Users lock the camera head of our slider by hand, with an M5 x 20 hexagon bolt whose tip pushes a mechanism inside the head. Give that bolt a grip.

Everything is measured from the underside of the bolt's head, outward positive. The head is 8 mm across flats and 3.5 mm high. A separate plastic collar will be glued on behind the grip: it has a 12 mm bore from -2 to -4.7, and at -2 its outside is 18.2 mm. The bolt's thread must be free from -5 inward. A camera's base passes 25 mm above the bolt's axis, and fingers have to fit in between.

The lock needs 0.5 Nm, and strong users will apply twice that. The bolt's thrust doesn't pass through the grip. Hands may be cold, wet or gloved, and hired units get dropped. We build 4,000 sliders a year, each with one of these.

A grip pushed or glued onto the bolt would sooner or later spin. I mould it round the hexagon head instead, so the flats carry the torque, in glass-filled nylon, which stands drops.

The rim is 23 mm in diameter. At 0.5 Nm the fingers bring 0.5 / 0.0115 = 43 N in all round it, and 13.5 mm stay free to the camera's base. Twenty-four shallow flutes, about 0.45 mm deep, give hold to wet fingers. The side narrows to about 21 mm toward the head, so the mould parts at the widest rim and the flutes come out of it without slides.

A 12 mm hub reaches back to -4.5, encloses the first part of the shank and centres the collar. Between hub and skirt the back is hollow by 5.6 mm, which avoids a thick lump that would sink as it cools; the collar hides it. Over the bolt's head 3.5 mm of plastic form a slightly domed front.

CAD program (CadQuery, mm):

```python
"""Knob."""

import math
import cadquery as cq

KNOB_BOLT = 20
KNOB_D, KNOB_LOW_D, KNOB_HUB, KNOB_FLUTES = 23, 20.5, 12, 24
KNOB_HUB_END, KNOB_LOW, KNOB_RIM, KNOB_TOP = -4.5, -2, 5, 7  # from under the bolt's head


def knob_outside():
    r, low, hub = KNOB_D / 2, KNOB_LOW_D / 2, KNOB_HUB / 2
    lean = math.degrees(math.atan2(r - low, KNOB_RIM - KNOB_LOW))
    flute = (
        cq.Workplane("XY")
        .cylinder(2 * (KNOB_RIM - KNOB_LOW) + 2, 0.9)
        .rotate((0, 0, 0), (0, 1, 0), lean - 3)
        .translate((0, 0, KNOB_RIM))
        .val()
    )
    return (
        cq.Workplane("XZ")
        .polyline([(0, KNOB_HUB_END), (hub - 0.3, KNOB_HUB_END), (hub - 0.07, KNOB_HUB_END + 0.4), (hub - 0.07, KNOB_LOW), (hub + 0.3, KNOB_RIM - 1.4),
                   (low - 1.3, KNOB_RIM - 1.4), (low - 1.1, KNOB_LOW), (low + 0.3, KNOB_LOW), (r, KNOB_RIM), (r - 0.9, KNOB_RIM + 0.7)])
        .threePointArc((r / 2, KNOB_TOP - 0.3), (2, KNOB_TOP))
        .lineTo(0, KNOB_TOP)
        .close()
        .revolve(360, (0, 0, 0), (0, 1, 0))
        .copyWorkplane(cq.Workplane("XY"))
        .polarArray(r + 0.45, 180 / KNOB_FLUTES, 360, KNOB_FLUTES)
        .eachpoint(lambda loc: flute.moved(loc), combine="cut")
    )


def shank(d, length):
    return [(0, -length), (0.38 * d, -length), (d / 2, 0.12 * d - length), (d / 2, 0)]


def make_knob_bolt():
    head = cq.Workplane("XY").polygon(6, 2 * 4 / math.cos(math.pi / 6)).extrude(3.5)
    return (
        cq.Workplane("XZ")
        .polyline([*shank(5, KNOB_BOLT), (0, 0)])
        .close()
        .revolve(360, (0, 0, 0), (0, 1, 0))
        .union(head)
    )


result = knob_outside().cut(make_knob_bolt())
```
